The front of a model sailboat's hull ends in a flat face, and this piece finishes the stem ahead of it. The face is 13 mm wide at the gunwale and 10 at the chine, and runs from 12.5 to 77 mm below the deck's datum. A tenon stands out from it on the centreline, 4 mm long, 2.4 wide and 36 high, with its foot 62 mm below the datum. The hull's full length allows 15 mm ahead of the face. The piece must carry on the hull's lines, part the water and take knocks from the bank; 60 are made a year.

With only 15 mm of length, there is no weight worth saving inside, so the cap is a solid body with one mortise. It goes on from the hull's lines and narrows from 13 mm to 5 mm at the gunwale, which leaves a blunt edge that can take a knock. The stem stays almost plumb: top and bottom close in by only about 2 mm each.

The mortise is 0.15 mm larger than the tenon on each side for glue, and a little deeper, so the flat faces meet first. The tenon sets the height and the centreline while the glue sets.

I print it in PLA lying on its glue face. That face comes out flat, and everything above it tapers inward and needs no support.

The part in build123d (millimetres):

```python
"""Nose cap, where it sits on the hull: x forward from the transom, so its glue face is at x = 680; z up from the deck's datum."""

from functools import cache
from build123d import *

GLUE = 0.15
SEAMS = (0, 185, 370, 510, 680, 695)  # stern, middle, foredeck, bow, nose cap
NOSE_TENON, NOSE_TENON_Z = (4, 2.4, 36), -62
LINES = (  # x, half beam, ridge, deck edge, gunwale bevel, chine half beam, chine, keel
    (0, 80, 0, 0, 2.5, 71, -33, -44),
    (90, 82, 0, 0, 2.5, 72, -45, -60),
    (185, 80, 0, 0, 3, 68, -51, -68),
    (280, 73, 0, -1, 3.5, 61, -56, -76),
    (370, 64, 0, -2, 4, 52, -62, -82),
    (450, 55, 0, -3.5, 4.5, 43, -67, -85),
    (530, 44, -1, -5.5, 5, 34, -70, -85),
    (600, 29, -5.5, -9, 4.5, 22, -72, -83),
    (650, 15, -10, -12, 3, 11, -73, -80),
    (680, 6.5, -12.5, -13.5, 2.2, 5, -73, -77),
    (695, 2.5, -14, -14.4, 1, 2.2, -73, -75),
)
KEEL_FLAT = 3
AHEAD = (Align.MIN, Align.CENTER, Align.MIN)


def faired(rows, x):
    """The row at x, on smooth curves through the rows that never overshoot them."""
    rates = [[(v - u) / (b[0] - a[0]) for u, v in zip(a, b)] for a, b in zip(rows, rows[1:])]
    slopes = [rates[0], *([2 * p * q / (p + q) if p * q > 0 else 0 for p, q in zip(a, b)] for a, b in zip(rates, rates[1:])), rates[-1]]
    k = min(max(sum(row[0] <= x for row in rows) - 1, 0), len(rows) - 2)
    h = rows[k + 1][0] - rows[k][0]
    t = (x - rows[k][0]) / h
    return [(1 + 2 * t) * (1 - t) ** 2 * a + t * (1 - t) ** 2 * h * p + t * t * (3 - 2 * t) * b + t * t * (t - 1) * h * q for a, b, p, q in zip(rows[k], rows[k + 1], slopes[k], slopes[k + 1])]


def station(x, inset=0.0):
    """The hull's section at x: ridge, deck edge, gunwale, chine and keel flat."""
    _, beam, ridge, edge, bevel, chine_beam, chine, keel = faired(LINES, x)
    side = [(beam - bevel, edge), (beam, edge - bevel), (chine_beam, chine), (KEEL_FLAT / 2, keel)]
    corners = [Vector(x, y, z) for y, z in [(0, ridge), *side, *((-y, z) for y, z in side[::-1])]]
    inward = [(b - a).normalized().cross(Vector(1, 0, 0)) for a, b in zip(corners, corners[1:] + corners[:1])]
    return Wire.make_polygon([p + (m + n) * (inset / (1 + m.dot(n))) for p, m, n in zip(corners, inward[-1:] + inward, inward)])


@cache
def hull_body(aft, fore, inset=0.0):
    return Solid.make_loft([station(aft + (fore - aft) * k / 6, inset) for k in range(7)])


with BuildPart() as cap:
    add(hull_body(SEAMS[4], SEAMS[5]))
    with Locations((SEAMS[4], 0, NOSE_TENON_Z - GLUE)):
        Box(*(size + 2 * GLUE for size in NOSE_TENON), align=AHEAD, mode=Mode.SUBTRACT)

result = cap.part
```
